A rear-view camera stands on a post above a robot's deck. This part joins the post to the deck and lets the camera's cable through. We build 40 a year.

Everything is centred on the post's axis. The post is a 140 mm square steel tube with a 4 mm wall, fixed to this part for good. The deck is 3 mm sheet with captive M6 nuts on a 164 mm square, parallel to the post. In the middle a rubber grommet stands 4 mm above the deck, 44 mm across, with the cable in it. The M6 screw heads are 10 mm across and must be reached from above with the post in place.

Somebody will hold on to the post: allow 300 N sideways, 320 mm above the deck. The place is outdoors and wet.

A hand's pull of 300 N at 320 mm makes 96 N m. Across the 164 mm screw pattern that is about 290 N a screw, or about 410 N on one screw when the pull is toward a corner (96 N m across the 232 mm diagonal), so stiffness and welding settle the thickness more than strength does. I take 6 mm S355, which welds readily to the 4 mm tube and spreads the load over the thin deck.

The plate is a 190 mm square with corners rounded to 10 mm. That leaves 13 mm from each screw's centre to the edge. On the inside, the screw heads stay 12 mm clear of the tube's corners, even if these were sharp, enough for a small weld and a key.

The central hole is 50 mm, 3 mm clear of the grommet all round, so the plate lies flat on the deck. Four 6.6 mm holes take the M6 screws. It is all one flat outline, so it is laser-cut and needs no further machining. Bare S355 would rust in the wet, so the foot is painted together with the post once they are welded.

The model, in CadQuery:

```python
"""Post foot."""

import cadquery as cq

CLEAR = {3: 3.4, 4: 4.5, 5: 5.5, 6: 6.6, 8: 9, 10: 11, 12: 13.5, 16: 17.5, 20: 21}


def corners(x, y):
    return [(x, y), (-x, y), (-x, -y), (x, -y)]


POST_PLATE = 6
POST_SCREWS = corners(82, 82)

DECK_HOLE = 36

result = (
    cq.Workplane("XY")
    .rect(190, 190)
    .extrude(POST_PLATE)
    .edges("|Z")
    .fillet(10)
    .faces(">Z")
    .workplane(origin=(0, 0, POST_PLATE))
    .hole(DECK_HOLE + 14)
    .pushPoints(POST_SCREWS)
    .hole(CLEAR[6])
)
```
